- The front upright of a robot's rigid leg frame. Seen from the side, the leg should suggest a human one.
- Datum: hip axis, x forward, z up.
- Three steel pieces join it from behind: a crosspiece 40 high and 15 deep at z 0, a 3 mm knee plate 56 high near z -224, and a crosspiece 15 high and 15 deep near z -400. Its middle line passes x 110.6, 118 and 89.5 there.
- The ankle pivot is at x 0, z -450. It brings 450 N along the leg and 110 N fore-and-aft.
- The foot has an ear of 9 mm radius, centred 80 ahead of the ankle pivot and 8 below it. The foot stays level while the leg swings 10.6 degrees forward and 9.4 back; a finger needs 25 mm between them.
- Indoor use. Six are needed a year.

Square steel tube, 15 x 15 x 1.2 mm, gives the three joining pieces a flat face to weld to and matches the 15 mm depth of the crosspieces.

Between hip crosspiece and knee plate, 176 mm are free. If this member takes half the 110 N, it bends with 55 N x 88 mm = 4.8 N m, or about 18 MPa on 262 mm³. The load along the leg adds about 10 MPa.

A single bow of 600 mm radius turns the tube by 17 degrees. It passes all three joints and gives the leg its shape, and so large a radius can be rolled without a special die. The top ends level with the hip crosspiece's upper edge, at z 20. The bottom ends at z -409, about level with the ankle crosspiece's underside. With the leg fully back, that leaves 27.6 mm to the foot's ear.

CAD program (CadQuery, mm):

```python
"""Front member, drawn in side view from the hip axis: x is forward, y here is the brief's z, and z here runs across the leg."""

import math

import cadquery as cq

TUBE, TUBE_WALL, TUBE_R = 15, 1.2, 2  # square tube of legs and frame
FRONT_MEMBER = [(108, 20), (130, -150, 600), (88, -409)]

start, (bend_x, bend_y, bend_r), end = FRONT_MEMBER
corner = cq.Vector(bend_x, bend_y)
dir_in = (corner - cq.Vector(*start)).normalized()
dir_out = (cq.Vector(*end) - corner).normalized()
setback = bend_r * math.tan(dir_in.getAngle(dir_out) / 2)  # corner to either end of the arc
arc_start = corner - dir_in * setback
arc_end = corner + dir_out * setback

path = (
    cq.Workplane("XY")
    .moveTo(*start)
    .lineTo(arc_start.x, arc_start.y)
    .tangentArcPoint((arc_end.x, arc_end.y), relative=False)
    .lineTo(*end)
    .wire()
)


def bar(size, radius):
    """Square bar with rounded corners, swept along the path."""
    section = cq.Sketch().rect(size, size).vertices().fillet(radius)
    plane = cq.Plane(origin=(*start, 0), xDir=(0, 0, 1), normal=dir_in)
    return cq.Workplane(plane).placeSketch(section).sweep(path)


member = bar(TUBE, TUBE_R).cut(bar(TUBE - 2 * TUBE_WALL, TUBE_R - TUBE_WALL))

result = member
```
